Design the driven end of a robot vacuum's brush roller. It joins three things, measured from the end face of the roller's core, outward positive.

Inward is the core: 15 mm across, with an 8 mm bore that tapers half a degree. A 2.05 mm steel pin crosses it at −4.25 mm. Outward comes a ball bearing, 6 mm bore and 5 mm wide, whose inner ring starts at 3 mm. Beyond it turns a fork of plain acetal with a slot 3.1 mm wide, open at both sides, from 10.1 to 14.7 mm. The roller must drop out of this fork sideways when a user removes it.

Hair winds towards the bearing and has to be kept out. The housing's wall stands 2.4 mm from the core's end at its foot, 8.5 mm below the axis, and leans in by half a degree above that; the roller can float 0.2 mm towards it. The roller runs at 1,200 rpm and takes 0.15 N m when it jams. 60,000 a year.

Plug, hair guard, journal and blade can be one piece. I mould it in acetal filled with PTFE, which slides well in the fork and wears slowly; plain acetal would squeak and wear fast against its own kind.

The plug is 8 mm long and tapers with the bore, with 0.04 mm of press all round. A slot 2.2 mm wide straddles the cross pin, which carries the torque. A flange, 19 mm across and 1.8 mm thick, overhangs the core by 2 mm as the hair guard. Its top, 18 mm above the foot of the housing's wall, stays 2.4 − 0.16 − 1.8 = 0.44 mm off it, and still 0.2 mm when the roller floats that way. The journal is 6.08 mm, a press fit in the bearing.

The blade is 2.7 by 4.7 mm and 6 mm long. It reaches 3.9 mm into the fork with 0.4 mm of play, and slides out when the slot stands upright. At 0.15 N m its torsional stress is about 150 / (0.238 × 4.7 × 2.7²) = 18 MPa, which acetal takes for a short jam.

A core hole through the plug and into the journal keeps the walls even. The mould parts at the flange.

CAD program (CadQuery, mm):

```python
"""Roller drive cap."""

import math
import cadquery as cq

CORE_BORE = 8
CORE_L = 111.5
ROLLER_PIN = 51.5
GUARD_D = 19
BEARING_BORE = 6
BEARING_W = 5
BEARING_OUT = CORE_L / 2 + 3  # from the core's middle to each bearing


def spun(profile):
    """A profile in radius and height, revolved about the Z axis."""
    return cq.Workplane("XZ").polyline(profile).close().revolve(360, (0, 0, 0), (0, 1, 0))


def lean(height, angle):
    """How far a drafted wall leans over that height."""
    return height * math.tan(math.radians(angle))


blade = True

seat, end = BEARING_OUT - CORE_L / 2, BEARING_OUT - CORE_L / 2 + BEARING_W
cap = spun([
    (0, -8),
    (CORE_BORE / 2 - 0.45, -8),
    (CORE_BORE / 2 - lean(7.6, 0.5) + 0.04, -7.6),
    (CORE_BORE / 2 + 0.04, 0),
    (GUARD_D / 2, 0),
    (GUARD_D / 2, 1.8),
    (4, 1.8),
    (4, seat),
    (BEARING_BORE / 2 + 0.04, seat),
    (BEARING_BORE / 2 + 0.04, end - 0.3),
    (BEARING_BORE / 2 - 0.3, end),
    (0, end),
])
if blade:
    outline = cq.Sketch().rect(2.7, 4.7).vertices().fillet(0.3)
    cap = cap.union(
        cq.Workplane("XY", origin=(0, 0, end)).placeSketch(outline).extrude(6, taper=0.5)
    )
cap = cap.cut(spun([(0, -8), (2.2, -8), (2.1, 0.5), (1.3, 0.5), (1.2, end - 1.5), (0, end - 1.5)]))
cap = cap.cut(
    cq.Workplane("XY", origin=(0, 0, -8))
    .rect(2.2, 12)
    .extrude(ROLLER_PIN - CORE_L / 2 + 1.2 + 8, taper=0.5)
)

result = cap
```
